This is the face that customers bolt their tools to, at the end of a robot arm. It also closes the electronics room behind it.

Datum: the end of the tool body, z outward.
- Tool face to ISO 9409-1-50-4-M6 at z = 14 mm: 63 mm h8 pilot, 31.5 mm H7 recess, four M6 threads on a 50 mm circle at 45°, 6 mm H7 dowel hole at 180°. Tool screws reach 9.5 mm in.
- Tool body: 86 mm across, 63 mm bore, eight M4 threads 8.5 mm deep on a 73 mm circle, 12° either side of 0°, 90°, 180° and 270°. An O-ring of 1 mm cord lies in a 0.8 mm deep step round the bore.
- The body has two flats, 40.5 mm from the axis at 135° and 225°, with cable sockets whose plugs must pass the flange.
- Moments up to 60 N m when a joint brakes.
- Splashing water must stay out.
- People touch the rim.
- 500 a year.

The standard fixes the front and the tool body fixes the back; what remains is to join them without a leak. The flange is turned from 6061-T6 and drilled.

It has no hole through the middle, and the M6 holes are blind. They are 13.5 mm deep, nearly the whole 14 mm. A 3.5 mm pilot on the back leaves 4 mm of metal under them and also centres the flange in the body's 63 mm bore. The flat back squeezes the O-ring by 0.2 mm.

The rim is 8 mm thick. Its M4 heads sit in 5 mm counterbores, below the plane where a tool may lie, and 3 mm stays under them. At 60 N m the most loaded screw sees 4 × 60 / (8 × 0.073) = 410 N, a fraction of its preload.

The two flats of the body run on over the rim, so that the plugs pass. A 3 mm radius rounds the outer edge for hands, but the flats cut into it: at their middle they leave only 0.5 mm of its width, and each flat, 29 mm wide, would end in an edge that is nearly square in the middle. So the same 3 mm radius is milled along both of these edges. Its cutter is held off by 0.05 mm, which leaves a crease of about 10° and no step.

The part in FreeCAD (millimetres):

```python
"""Tool flange."""

import math
import FreeCAD as App
import Part
from FreeCAD import Vector

WRIST = 121  # J5 to the tool face
WRIST_MOUTH = 60  # J5 to the mouth of the J6 housing
SEAM = 1  # gap between two links
PILOT_PLAY = 0.04  # off the shaft of each pilot
LEAD_IN = 0.5  # chamfer on turned edges
PITCH = {2: 0.4, 2.5: 0.45, 3: 0.5, 4: 0.7, 5: 0.8, 6: 1, 8: 1.25}
TAP_DRILL = {2: 1.6, 2.5: 2.05, 3: 2.5, 4: 3.3, 5: 4.2, 6: 5, 8: 6.8}
CLEARANCE = {2: 2.4, 2.5: 2.9, 3: 3.4, 4: 4.5, 5: 5.5, 6: 6.6, 8: 9}
HEAD = {2: 3.8, 2.5: 4.5, 3: 5.5, 4: 7, 5: 8.5, 6: 10, 8: 13}  # ISO 4762
TOOL_BODY_D, TOOL_BODY_L = 86, 46
TOOL_BORE = 63
SOCKET_ANGLES = (135, 225)
SOCKET_FLAT = 40.5
FLANGE_RIM_T, FLANGE_EDGE, FLANGE_PCD, FLANGE_PAIR = 8, 3, 73, 12
FLANGE_PILOT_L = 3.5
FLAT_EDGE_PLAY = 0.05  # the cutter that rounds the flats' edges is held off this far, so that it leaves no step
FLANGE_L = WRIST - WRIST_MOUTH - SEAM - TOOL_BODY_L
ISO_PILOT, ISO_RECESS, ISO_PCD, ISO_DEPTH = 63, 31.5, 50, 6  # ISO 9409-1-50-4-M6
UP = Vector(0, 0, 1)
DOWN = Vector(0, 0, -1)


def half_section():
    """A closed half section in the XZ plane, with a lead-in on every outside edge."""
    pilot = (TOOL_BORE - PILOT_PLAY) / 2
    rim = TOOL_BODY_D / 2
    iso_pilot = (ISO_PILOT - 0.02) / 2
    recess = ISO_RECESS / 2
    below = [
        (0, -FLANGE_PILOT_L),
        (pilot - LEAD_IN, -FLANGE_PILOT_L),
        (pilot, -FLANGE_PILOT_L + LEAD_IN),
        (pilot, 0),
        (rim - LEAD_IN, 0),
        (rim, LEAD_IN),
        (rim, FLANGE_RIM_T - FLANGE_EDGE),
    ]
    above = [
        (rim - FLANGE_EDGE, FLANGE_RIM_T),
        (iso_pilot, FLANGE_RIM_T),
        (iso_pilot, FLANGE_L - LEAD_IN),
        (iso_pilot - LEAD_IN, FLANGE_L),
        (recess + LEAD_IN, FLANGE_L),
        (recess, FLANGE_L - LEAD_IN),
        (recess, FLANGE_L - ISO_DEPTH),
        (0, FLANGE_L - ISO_DEPTH),
        (0, -FLANGE_PILOT_L),
    ]
    below = [Vector(r, 0, z) for r, z in below]
    above = [Vector(r, 0, z) for r, z in above]
    # the rim's rounded edge
    inset = FLANGE_EDGE * (1 - math.sqrt(0.5))
    edge = Part.Arc(below[-1], Vector(rim - inset, 0, FLANGE_RIM_T - inset), above[0]).toShape()
    return Part.Face(Part.Wire(Part.makePolygon(below).Edges + [edge] + Part.makePolygon(above).Edges))


def drilled(places, d, depth):
    """Round holes, down from their places."""
    return [Part.makeCylinder(d / 2, depth, place, DOWN) for place in places]


def spaced(count, first=0):
    return [first + 360 * k / count for k in range(count)]


def circle_of(pcd, angles, z):
    """Places on a bolt circle."""
    return [Vector(pcd / 2 * math.cos(math.radians(a)), pcd / 2 * math.sin(math.radians(a)), z) for a in angles]


def tapped(places, m, engaged):
    """Blind threads with run-out behind the screw's tip."""
    thread = math.ceil(2 * (engaged + 2 * PITCH[m])) / 2
    depth = math.ceil(2 * (thread + 2 * PITCH[m])) / 2
    return drilled(places, m, thread) + drilled(places, TAP_DRILL[m], depth)


def passing(places, m, depth, sunk):
    """Clearance holes, counterbored for a cap screw."""
    return drilled(places, HEAD[m] + 0.5 + 0.5 * (m > 5), sunk) + drilled(places, CLEARANCE[m], depth)


FLANGE_ANGLES = [a + side * FLANGE_PAIR for a in spaced(4) for side in (-1, 1)]
ISO_ANGLES = spaced(4, 45)


def socket_flats():
    width = TOOL_BODY_D / 2
    flat = Part.makeBox(5, width, FLANGE_RIM_T, Vector(SOCKET_FLAT, -width / 2, 0))
    # the same rounding along both flats
    corner = Vector(SOCKET_FLAT - FLANGE_EDGE + FLAT_EDGE_PLAY, -width / 2, FLANGE_RIM_T - FLANGE_EDGE + FLAT_EDGE_PLAY)
    rounding = Part.makeBox(2 * FLANGE_EDGE, width, 2 * FLANGE_EDGE, corner)
    rounding = rounding.cut(Part.makeCylinder(FLANGE_EDGE, width, corner, Vector(0, 1, 0)))
    return [cutter.rotated(Vector(0, 0, 0), UP, angle) for angle in SOCKET_ANGLES for cutter in (flat, rounding)]


def tool_flange():
    """ISO 9409-1-50-4-M6."""
    flange = half_section().revolve(Vector(0, 0, 0), UP, 360)
    cutters = socket_flats()
    # body screws
    cutters += passing(circle_of(FLANGE_PCD, FLANGE_ANGLES, FLANGE_RIM_T), 4, FLANGE_RIM_T, 5)
    # tool threads
    cutters += tapped(circle_of(ISO_PCD, ISO_ANGLES, FLANGE_L), 6, 9.5)  # blind, so that no water gets in
    # tool dowel hole
    cutters += drilled(circle_of(ISO_PCD, [180], FLANGE_L), 6, ISO_DEPTH)
    for cutter in cutters:
        flange = flange.cut(cutter)
    return flange.removeSplitter()


result = tool_flange()
Part.show(result)
```
